Between the body of a robotic mower and its front beam is a joint that grass and fingers should not reach. Two round necks, both 32 mm across, meet end to end on one axis. Measured from the body's front wall, the body's neck ends at 14 mm, with stop dogs reaching to 18.5 mm, and the beam's wall stands at 31 mm. Over the first 6 mm the body's rim overhangs the neck, with its lower edge 19.5 mm above the axis and, right over the neck, a notch 37 mm wide that rises to 26.4 mm above the axis. The beam rolls 6° each way, all day, and must follow the ground freely, so the cover may hardly resist. Sun, rain and frost. We need 4,000 a year, fitted by hand without fasteners.

The cover has to hold on one neck and leave the other free. Its rear cuff is 30.5 mm inside and stretches by 5% over the body's 32 mm neck, which keeps it in place. From there on the bore is 32.8 mm, so the beam's neck turns inside it and the rubber is not twisted. The cuff is 36 mm outside as moulded and about 37 mm once stretched, so it passes under the rim, where the notch leaves it over 7 mm to spare.

Between the cuffs are three folds, 40.3 mm across, over the joint itself. They let their 1.2 mm wall give lengthwise and keep it round when something presses on it. The boot is 29 mm long and so fits between the walls with 2 mm to spare.

EPDM stands sun and frost. The boot is pressed in two mould halves round a mandrel. To come off, the rear cuff must stretch over the mandrel's folds, 37.8 mm across, which is 24% and easy for this rubber.

The part in FreeCAD (millimetres):

```python
"""Boot. z runs forward along its axis from its rear end, which lies 1 mm in front of the body's front wall. BOOT_X counts from the mower's rear axle."""

import FreeCAD as App
import Part
from FreeCAD import Vector

NECK_D = 32
BOOT_D = 41
BOOT_X = (267, 296)
BOOT_CUFF = 9.5
BOOT_FOLD = 2.7
BOOT_GRIP = 30.5
RIB_FILLET = 0.9


def boot_line(wall=0):
    """The boot's outside as radius and place along its axis: two cuffs and three ribs."""
    start, end = BOOT_X
    cuff = NECK_D / 2 + 2
    ribs = [(r, start + BOOT_CUFF + BOOT_FOLD * k) for k, r in enumerate((cuff, BOOT_D / 2) * 3 + (cuff,))]
    return [(r - wall, x - start) for r, x in [(cuff, start), *ribs, (cuff, end)]]


inner = boot_line(1.6)
outline = [*boot_line(), *inner[:1:-1], inner[1], (BOOT_GRIP / 2, inner[1][1] - 1), (BOOT_GRIP / 2, 0)]
points = [Vector(r, 0, z) for r, z in outline]

edges = []
last = points[0]
for p in points[1:] + points[:1]:
    if p.x > BOOT_D / 2 - 0.01:
        # round the tip of the rib
        along = (p - last).normalize()
        begin = p - along * (RIB_FILLET * along.x / along.z)
        middle = Vector(p.x - RIB_FILLET * (1 / along.z - 1), 0, p.z)
        end = Vector(begin.x, 0, 2 * p.z - begin.z)
        edges.append(Part.LineSegment(last, begin).toShape())
        edges.append(Part.Arc(begin, middle, end).toShape())
        last = end
    else:
        edges.append(Part.LineSegment(last, p).toShape())
        last = p

section = Part.Face(Part.Wire(edges))
boot = section.revolve(Vector(0, 0, 0), Vector(0, 0, 1), 360)

result = boot
Part.show(result)
```
